A small pneumatic arm swings on a head plate above a training bench, and a pair of uprights carries that plate.

Datum: the bench top, under the upright's middle; y is fore and aft.
- The head plate's underside is at z 360. It is held to each upright by two M5 × 16 screws at y ±10, with 11 mm left for thread.
- Feet: angle brackets on the front and rear faces, each with an M5 screw at z 55.
- A hose guide on the outer side takes M5 screws at y 10, z 105, 135 and 338. Technicians may move it.
- Worst load: a jammed arm pushes 175 N at z 465, along the arm, which points up to 33° to either side of fore and aft. The pair shares it.
- 400 a year.

Most of the load acts fore and aft, so the section should be deep that way. I take a 40 × 20 slotted profile in 6063 with its 40 mm side along y. At the foot the jammed arm gives 87.5 × 465 = 40,700 N mm. On a section modulus of about 2,600 mm³ that is 16 MPa, and the upright itself bends about 0.5 mm at the head. With the arm 33° to one side, 175 × sin 33° = 95 N acts sideways, or 48 N on each upright. Even with no help from the head plate, that gives 48 × 465 / 1,340 = 17 MPa on top of the 13 MPa then left fore and aft: 30 MPa in all, still low for 6063. On the same terms the upright bends 48 × 360² × (3 × 465 − 360) / (6 × 70,000 × 13,400) = 1.1 mm sideways at the head, about twice the fore and aft figure; at that stress it springs back once the arm is freed.

The profile has a 6 mm slot in each narrow face and two in each wide face, at y ±10. The feet and the hose guide therefore bolt on with slot nuts at any height, and need no holes.

Its two core holes also lie at y ±10, in line with the head plate's screws. I tap them M5 at the top end only, 18 deep for 11 mm of screw. What remains is a square saw cut at 360 and anodising.

The part in CadQuery (millimetres):

```python
"""Upright. It stands on z = 0; x here is the brief's y, fore and aft."""

import cadquery as cq

SIDES = (-1, 1)
PITCH = {2.5: 0.45, 3: 0.5, 4: 0.7, 5: 0.8, 6: 1, 10: 1.5}
SLOT_6 = [(3, 0), (3, 1.6), (5.5, 1.6), (5.5, 3.4), (2.9, 6)]
POST = 20
END_TAP = 18  # thread depth in a profile's end
UPRIGHT_L = 360


def section(w, h, shape, across, ends, radius):
    """A profile's outline, with T-slots at `across` on both wide faces and one in each narrow face."""
    mouths = [cq.Location((x, s * h / 2, 0), (0, 0, 1), 90 - 90 * s) for x in across for s in SIDES]
    mouths += [cq.Location((s * w / 2, 0, 0), (0, 0, 1), -90 * s) for s in ends]
    slot = [(-x, -deep) for x, deep in shape] + [(x, -deep) for x, deep in shape[::-1]]
    return (
        cq.Sketch()
        .rect(w, h)
        .vertices()
        .fillet(radius)
        .reset()
        .push(mouths)
        .polygon(slot + slot[:1], mode="s")
        .reset()
    )


cores = [(-POST / 2, 0), (POST / 2, 0)]
outline = section(2 * POST, POST, SLOT_6, [x for x, _ in cores], SIDES, 1.5)
outline = outline.push(cores).circle((5 - PITCH[5]) / 2, mode="s").reset()

cavity = cq.Workplane("XY").rect(5.4, 16.4).extrude(UPRIGHT_L).edges("|Z").fillet(1)

upright = (
    cq.Workplane("XY")
    .placeSketch(outline)
    .extrude(UPRIGHT_L)
    .cut(cavity)
    .faces(">Z")
    .workplane(origin=(0, 0, UPRIGHT_L))
    .pushPoints(cores)
    .hole(5, END_TAP)
)

result = upright
```
